In a twin-screw extruder's gearbox this shaft drives one screw with 150 Nm at 600 rpm and passes another 150 Nm to two countershafts; a jam puts 367 Nm on its front end, and the screw pushes it toward the motor with 13.6 kN. From the gearbox's front face toward the motor it meets a coupling with a 16 mm hexagonal socket (−60 to −30) and a screw whose 2.5 mm point enters one flat 1.25 deep at −52, a lip seal for 18 mm (−3 to 0), a needle bearing for 18 mm (3 to 19), two 42-tooth gears of module 1.5, pressure angle 25° and profile shift −0.3 at 45 mm centres (271 to 319), a ball bearing of bore 35 (358 to 375), a keyed wheel of bore 40 (382 to 433), another bearing of bore 35 (to 454) and a thrust collar of bore 30 (to 482). A parallel shaft 25 away carries a pinion 30.9 across, from 50 to 100. It runs in oil, unopened for 5,000 hours; 12 a year.

The neighbouring pinion decides the front half. An 18 mm shaft passes it with 25 − 15.45 − 9 = 0.55 mm to spare, and at 20 the two would touch. At 150 Nm its shear is 16 × 150,000 / (π × 18³) = 131 MPa.

The hexagon at the front is weaker: 5.29 × 150,000 / 15.95³ = 196 MPa, and 480 in a jam. Its flats therefore run out in a 4 mm radius.

Centres of 45 with 42 teeth leave 18 for the pinion, cut in one with the shaft because no hub would fit under its teeth. The neck behind it carries both screws' 300 Nm, so it grows to 22, for 143 MPa.

A collar 46 across pushes the thrust into the wheel's hub, and from there through bearing and thrust collar.

I turn it from 20MnCr5, hob the pinion, case-harden, and grind the seats and flanks. The needles run directly on the shaft, so its surface must be hard while its core stays tough.

Under load the pinion winds up by about 0.04 mm across its face, which would crowd the load of straight teeth onto their rear ends. I therefore grind each flank to fall back evenly toward the motor, from nothing at the front end to 0.04 mm at the rear. So fine a slope is not modelled: the program draws the teeth straight and states the relief as a size for the grinder.

CAD program (build123d, mm):

```python
"""Long output shaft."""

import math
from build123d import *

INLET_X = 810
HEX_PLAY = 0.05
COUPLING_X = 900
COUPLING_L = 60
SET_SCREW_Z = (-8, 8)
DOG = (2.5, 1.25)
COUPLING_TURNS = (-60, 0)
LANTERN_L = 150
GEARBOX_X = INLET_X + LANTERN_L
FRONT_WALL = 45
REAR_GEAR_X = 265
CASE_WALL = 375
COVER_X = 433
SPLIT_MODULE = 1.5
PINION_TEETH = 18
SPLIT_FACE = 50
COUNTER_HUB = 60
SPLIT_ANGLE, PINION_SHIFT = 25, 0.3  # the counter gears are shifted as far inward
LONG_LEAD_RELIEF = (0, 0.04)  # ground off each flank of the pinion, at its front and at its rear, evenly between; the teeth are drawn straight
WHEEL_X = CASE_WALL + 7
OUTPUT_D = 18
WHEEL_SEAT = 40
NOSE_X, NOSE_L, NOSE_HEX, NOSE_R, BACKLASH = COUPLING_X - GEARBOX_X, COUPLING_L / 2 + 4, 16, 4, 0.05
LONG_PINION, SHORT_PINION = (start + (COUNTER_HUB - SPLIT_FACE) / 2 for start in (REAR_GEAR_X, FRONT_WALL))
BALL = (35, 72, 17)
COVER_BALL = (35, 80, 21)
GRIP = 0.02
RING_GRIP = 0.01
QUENCH_R = 0.6
RELIEF = (2.5, 0.3, 15)
KEY_R = 0.5
PINION_NECK = 22
NECK_R = 1.2
THRUST_COLLAR = (30, 76, 14)
THRUST_PILOT = 14
THRUST_X = COVER_X + COVER_BALL[2] + THRUST_COLLAR[2]
KEYS = {10: (3, 3, 1.8), 14: (5, 5, 3), 25: (8, 7, 4), 32: (10, 8, 5), 38: (10, 8, 5), 40: (12, 8, 5)}  # DIN 6885: width, height, depth in the shaft
WHEEL_KEY = 40
CUT, ORIGIN = Mode.SUBTRACT, ((0, 0),)


def outline(*corners):
    """A polygon; a third number rounds that corner."""
    with BuildSketch() as sketch:
        with BuildLine():
            Polyline(*[corner[:2] for corner in corners], close=True)
        make_face()
        for u, v, radius in (corner for corner in corners if len(corner) == 3):
            fillet(sketch.vertices().sort_by_distance((u, v, 0))[0], radius)
    return sketch.sketch


def slots(length, width, at=ORIGIN, turn=0):
    with BuildSketch() as sketch:
        with Locations(*at):
            SlotOverall(length, width, rotation=turn)
    return sketch.sketch


def polar(radius, angle):
    return radius * math.cos(math.radians(angle)), radius * math.sin(math.radians(angle))


def gear_outline(module, teeth, pressure=20, shift=0):
    """Involute teeth, the first on +X, each thinned for backlash."""
    pitch = module * teeth / 2
    base, root, tip = pitch * math.cos(math.radians(pressure)), pitch + (shift - 1.25) * module, pitch + (shift + 1) * module

    def involute(radius):
        angle = math.acos(min(base / radius, 1))
        return math.degrees(math.tan(angle) - angle)

    def half(radius):
        return math.degrees((math.pi / 2 + 2 * shift * math.tan(math.radians(pressure)) - BACKLASH) / teeth) + involute(pitch) - involute(radius)

    start = max(base, root)
    radii = [start + (tip - start) * share for share in (0, 0.1, 0.3, 0.6, 1)]
    with BuildSketch() as sketch:
        with BuildLine(mode=Mode.PRIVATE) as tooth:
            for side in (-1, 1):
                Spline(*[polar(radius, side * half(radius)) for radius in radii])
                if root < base:
                    Line(polar(root, side * half(base)), polar(base, side * half(base)))
            CenterArc((0, 0), tip, -half(tip), 2 * half(tip))
            CenterArc((0, 0), root, half(start), 360 / teeth - 2 * half(start))
        make_face([edge.rotate(Axis.Z, 360 * k / teeth) for k in range(teeth) for edge in tooth.edges()])
    return sketch.sketch


def across(axis, level):
    return {"X": Plane.YZ.offset(level), "Y": Plane.XZ.offset(-level), "Z": Plane.XY.offset(level)}[axis]


def prism(sketch, start, end, axis="Z", mode=Mode.ADD):
    extrude(across(axis, min(start, end)) * sketch, amount=abs(end - start), dir={"X": Axis.X, "Y": Axis.Y, "Z": Axis.Z}[axis].direction, mode=mode)


def round_corners(part, radius, *corners):
    """Fillets the circular edges about Z; each corner is (diameter, z)."""
    fillet([edge for edge in part.edges().filter_by(GeomType.CIRCLE) if any(math.dist((2 * edge.radius, edge.arc_center.Z), at) < 0.05 for at in corners)], radius)


def relief_line(diameter, shoulder, way):
    """From the top of its ramp, along its floor and up the shoulder."""
    width, depth, ramp = RELIEF
    run_out, floor, over = depth / math.tan(math.radians(ramp)), diameter - 2 * depth, diameter + 4 * depth
    return (over, shoulder + way * (width + 2 * run_out)), (floor, shoulder + way * (width - run_out)), (floor, shoulder), (over, shoulder)


def reliefs(part, *shoulders):
    """Room for the grinding wheel's edge; each shoulder is the seat's diameter, its z, and the way to the seat."""
    lines = [relief_line(*each) for each in shoulders]
    for corners in lines:
        turned(*corners, mode=CUT)
    round_corners(part, QUENCH_R, *[corners[2] for corners in lines])


def turned(*profile, mode=Mode.ADD):
    """A closed profile of (diameter, z) about Z; a third number rounds that corner."""
    revolve(Plane.XZ * outline(*[(diameter / 2, *rest) for diameter, *rest in profile]), Axis.Z, mode=mode)


def gear_shaft(start, *steps, lead=0.6):
    """A stepped shaft along Z with a lead-in on each step that stands over its neighbour."""
    sizes, corners = [0, *[diameter for diameter, _ in steps], 0], [(0, start)]
    for before, (diameter, end), after in zip(sizes, steps, sizes[2:]):
        begin = corners[-1][1]
        corners += [(diameter - 2 * lead, begin), (diameter, begin + lead)] if diameter > before + 2 * lead else [(diameter, begin)]
        corners += [(diameter, end - lead), (diameter - 2 * lead, end)] if diameter > after + 2 * lead else [(diameter, end)]
    turned(*corners, (0, steps[-1][1]))


def key_seat(diameter, middle, length):
    """A closed keyway on the +X side of a shaft along Z."""
    with BuildPart(mode=Mode.PRIVATE) as cutter:
        fitted_key(diameter, middle, length)
        fillet(cutter.faces().sort_by(Axis.X)[0].edges(), KEY_R)
    add(cutter.part, mode=CUT)


def fitted_key(diameter, middle, length):
    width, height, depth = KEYS[diameter]
    prism(slots(length, width, [(0, middle)], 90), diameter / 2 - depth, diameter / 2 - depth + height, "X")


BACK = Plane((0, 0, 0), x_dir=(-1, 0, 0), z_dir=(0, 1, 0)).location


def dog_hole(flats, z, turn=0):
    """In the flat toward +Y of a hexagon about Z, for a coupling screw's point."""
    with Locations(Rot(Z=turn) * Pos(0, (flats - HEX_PLAY) / 2, z) * BACK):
        Cylinder(DOG[0] / 2, 2 * DOG[1], mode=CUT)


def nose_flats():
    """An output's hexagon, whose flats run out in a radius."""
    flat, end = (NOSE_HEX - HEX_PLAY) / 2, NOSE_X + NOSE_L
    with BuildPart(mode=Mode.PRIVATE) as cutter:
        prism(outline((flat, NOSE_X), (NOSE_HEX, NOSE_X), (NOSE_HEX, end), (flat, end, NOSE_R)), -OUTPUT_D / 2, OUTPUT_D / 2, "X")
    with PolarLocations(0, 6):
        add(cutter.part, mode=CUT)


front, rear = CASE_WALL - BALL[2], COVER_X - 1
with BuildPart() as part:
    gear_shaft(NOSE_X, (OUTPUT_D, LONG_PINION - 2), (PINION_NECK, front), (BALL[0] + RING_GRIP, CASE_WALL), (46, WHEEL_X), (WHEEL_SEAT + GRIP, rear),
               (BALL[0] + RING_GRIP, rear + COVER_BALL[2]), (THRUST_COLLAR[0] + GRIP, THRUST_X + THRUST_PILOT))
    round_corners(part, NECK_R, (OUTPUT_D, LONG_PINION - 2))
    round_corners(part, 2, (PINION_NECK, front))
    reliefs(part, (BALL[0], CASE_WALL, -1), (WHEEL_SEAT, WHEEL_X, 1), (BALL[0], rear, 1), (THRUST_COLLAR[0], rear + COVER_BALL[2], 1))
    prism(gear_outline(SPLIT_MODULE, PINION_TEETH, SPLIT_ANGLE, PINION_SHIFT), LONG_PINION, LONG_PINION + SPLIT_FACE)
    round_corners(part, QUENCH_R, (PINION_NECK, LONG_PINION), (PINION_NECK, LONG_PINION + SPLIT_FACE))
    key_seat(WHEEL_SEAT, (WHEEL_X + COVER_X) / 2, WHEEL_KEY)
    nose_flats()
    dog_hole(NOSE_HEX, NOSE_X + SET_SCREW_Z[1], COUPLING_TURNS[0])

result = part.part
```
